Fixed bowl round a centrifuge's rotor. It catches spills and fragments and carries the lid's hinge. Datum: rotor axis, x rearward, z up from the base plate.

- Rotor: 125 mm across, 0.47 kg, 13,400 rpm, from z 39.2 to 78.5. Clearance 4 mm.
- A swaying 52 mm motor and its cooling air pass through the floor. Its hood's 74 mm brim is at z 45.5.
- The power supply below reaches z 29.6, and the screw heads on the motor's plate, 28 to 36 mm from the axis, z 30.1.
- Base holes, 4.5 mm: (47, ±48), and (-62, ±24) under a 2 mm bracket.
- Housing deck: 147.2 mm opening, top at z 51.9, above a 149.6 mm bore for a 146 x 2 O-ring.
- Lid skirt: 139 mm across, down to z 47.5.
- Hinge pin: 5.9 mm, at x 97.5, z 41.5. Lid arms start at y ±27, springs and damper fill ±19.
- At 80° the arms' tails must stop at pin height, 8.5 to 10.5 mm before it.
- Two 0.37 N m springs brace on it, their legs rising forward at 35°, 5.05 mm from the pin's axis.
- Rear cover screws: (91.5, ±23), z 25.5. The cover's lip before them, x 81 to 83, reaches z 28.5.
- 70% ethanol.
- 20,000 yearly.

Bowl, legs and hinge must keep their places to one another. A drawn steel bowl would need four legs and two lugs welded on and aligned. One A380 die casting includes them all, and 20,000 a year pays for the die.

Below the O-ring the wall is 4 to 4.6 mm thick, to hold fragments; a burst test must prove it. The rotor stands 26.6 mm above the rim, where only the lid can hold them, so the test needs the lid shut and locked. The floor is 3 mm and lies 4.2 mm below the rotor. Round the motor a collar rises 6.5 mm above the floor to dam spills, and leaves 3.3 mm for air.

The rim steps in to 146.4 mm. That leaves the O-ring a 1.6 mm gap, which squeezes its 2 mm cord by a fifth.

Four tapered legs take M4 screws from below. The hinge lugs are 7 mm wide, with 6 mm holes reamed in line, and M3 threads underneath hold the rear cover. Beside them, ledges stop the lid's tails, and a 35° ramp supports the spring legs. Powder coating protects the surface from spills. Leg ends, threads and pin holes stay bare: the legs earth the bowl through the base, and coating would use up the pin's 0.1 mm play.

The model, in build123d:

```python
"""Chamber. Here z = 0 is the bench; the top of the base plate, the brief's zero, is at z = 13.5."""

from math import cos, radians, sin, tan
from build123d import *

CROWN = [(9.5, -131, 121, 113), (45, -129, 113, 111.5), (74, -104, 123, 106.5), (114, -85, 99, 87.5), (126, -36, 44, 38), (126, 4, 4, 0)]
DRAFT = 1
RIM_Z = CROWN[0][0]
DECK_Z = 65.4
HINGE_X = 97.5
HINGE_Z = 55
PIN_D = 6
LUG_R = 5.3
LUG_Y = 23
LUG_W = 7
ARM_Y = 31
ARM_W = 8
STOP_X = 89
COIL_WIRE = 1.5
COIL_R = 4.3
COIL_LEAN = 35
COVER_X = 83
COVER_T = 2
COVER_FLOOR = 37
COVER_LIP = 3
COVER_SCREWS = [(91.5, s * LUG_Y) for s in (1, -1)]
BASE_Z = RIM_Z
BASE_T = 4
BASE_TOP = BASE_Z + BASE_T
BOWL_Z, BOWL_T, BOWL_R, BOWL_INSIDE, COLLAR_R = 45.5, 3, 74.5, 69.5, 30
SEAL = (146, 2)
SEAL_GAP = 1.6
SEAL_Z = 61.5
RIM_R = (sum(SEAL) - SEAL_GAP) / 2
FRONT_LEGS, REAR_LEGS = [(-62, 24), (-62, -24)], [(47, 48), (47, -48)]
BRACKET_T = 2
UP = (Align.CENTER, Align.CENTER, Align.MIN)
LEGS = [(x, y, BASE_TOP + BRACKET_T) for x, y in FRONT_LEGS] + [(x, y, BASE_TOP) for x, y in REAR_LEGS]
CHAMBER_THREADS = [(at, (4, 3.3, 9.5, 12)) for at in LEGS] + [((x, y, COVER_FLOOR + COVER_T), (3, 2.5, 7, 9)) for x, y in COVER_SCREWS]


def turned(points):
    """A half section of (radius, z) points, revolved about z."""
    with BuildPart() as part:
        with BuildSketch(Plane.XZ):
            Polygon(*points, align=None)
        revolve(axis=Axis.Z)
    return part.part


def outline(points):
    with BuildSketch() as sketch:
        Polygon(*points, align=None)
    return sketch.sketch


def web(profile, y, width, widest, draft=DRAFT):
    """An upright wall with this side view, drafted up and down from the height where it is widest."""
    with BuildPart() as part:
        extrude(Plane.XZ.offset(-y) * profile, width, both=True)
        with BuildSketch(Plane.YZ):
            Polygon(*[(y + s * (width / 2 - tan(radians(draft)) * abs(h)), widest + s * h) for s in (1, -1) for h in (-70, 0, 70)], align=None)
        extrude(amount=150, both=True, mode=Mode.INTERSECT)
    return part.part


def tapped(d, drill, thread, depth):
    """A blind hole above z = 0, tapped or reamed to d for part of its depth."""
    return turned([(0, 0), (d / 2, 0), (d / 2, thread), (drill / 2, thread), (drill / 2, depth), (0, depth + 0.3 * drill)])


def pin_room(d, length):
    return Solid.make_cylinder(d / 2, length, Plane((HINGE_X, -length / 2, HINGE_Z), z_dir=(0, 1, 0)))


def bowl_room(inset):
    """The ring-shaped room inside the chamber, grown by inset."""
    floor = BOWL_Z + BOWL_T - inset
    with BuildPart() as room:
        with BuildSketch(Plane.XZ):
            Polygon((COLLAR_R + 3 - inset, floor), (BOWL_INSIDE + inset, floor), (BOWL_INSIDE + 1.3 + inset, 70), (COLLAR_R + 1.5 - inset, 70), align=None)
            corners = vertices().group_by(Axis.Y)[0].sort_by(Axis.X)
            fillet(corners[1], 6 + inset)
            fillet(vertices().group_by(Axis.Y)[0].sort_by(Axis.X)[0], 2)
        revolve(axis=Axis.Z)
    return room.part


def on_hinge(radius, angle):
    return HINGE_X + radius * cos(radians(angle)), HINGE_Z + radius * sin(radians(angle))


def chamber_casting():
    seat = Vector(on_hinge(COIL_R + COIL_WIRE / 2, -90 - COIL_LEAN))  # the springs' fixed legs lie on a ramp through here
    ramp = [(seat.X - (z - seat.Y) / tan(radians(COIL_LEAN)), z) for z in (HINGE_Z + 0.8, HINGE_Z + 3)]
    stop = outline([(62, HINGE_Z), (STOP_X, HINGE_Z), (STOP_X - 0.1, HINGE_Z + 3), (STOP_X - 3, HINGE_Z + LUG_R), (62, HINGE_Z + LUG_R)])  # for the tails of the lid's arms
    lug_z = COVER_FLOOR + COVER_T
    with BuildSketch() as lug:
        over_lip = [(62, lug_z + COVER_LIP + 1), (COVER_X + 1, lug_z + COVER_LIP + 1), (COVER_X + 2, lug_z)]
        Polygon(*over_lip, (HINGE_X - 2.5, lug_z), on_hinge(LUG_R, -25), on_hinge(LUG_R, 90), (62, HINGE_Z + LUG_R), (61.5, HINGE_Z), align=None)
        with Locations((HINGE_X, HINGE_Z)):
            Circle(LUG_R)
    with BuildPart() as chamber:
        with BuildSketch(Plane.XZ):
            rim = [(BOWL_R - 0.2, SEAL_Z), (RIM_R + 0.03, SEAL_Z), (RIM_R - 0.06, DECK_Z - 0.8), (RIM_R - 0.5, DECK_Z)]
            Polygon((COLLAR_R, BOWL_Z), (BOWL_R - 0.4, BOWL_Z), (BOWL_R, HINGE_Z), *rim, (60, DECK_Z), (60, HINGE_Z), (COLLAR_R - 0.7, HINGE_Z), align=None)
            fillet(vertices().group_by(Axis.Y)[0].sort_by(Axis.X)[1], 9)
        revolve(axis=Axis.Z)
        with Locations(*LEGS):
            Cone(3.8, 4.5, 38, align=UP)
        for s in (1, -1):
            add(web(lug.sketch, s * LUG_Y, LUG_W, HINGE_Z))
            add(web(stop, s * (ARM_Y - 2), ARM_W + 4, HINGE_Z))
        with BuildSketch(Plane.XZ):
            Polygon((62, HINGE_Z), (ramp[0][0], HINGE_Z), *ramp, (62, HINGE_Z + 3), align=None)
        extrude(amount=LUG_Y, both=True)
        with Locations((0, BOWL_R + 0.1, HINGE_Z)):  # flat where the gate is trimmed
            Box(20, 3, 3, align=(Align.CENTER, Align.MAX, Align.CENTER))
        add(bowl_room(0), mode=Mode.SUBTRACT)
    return chamber.part


with BuildPart() as chamber:
    add(chamber_casting())
    add([pin_room(PIN_D, 100), *[Pos(*at) * tapped(*sizes) for at, sizes in CHAMBER_THREADS]], mode=Mode.SUBTRACT)

result = chamber.part
```
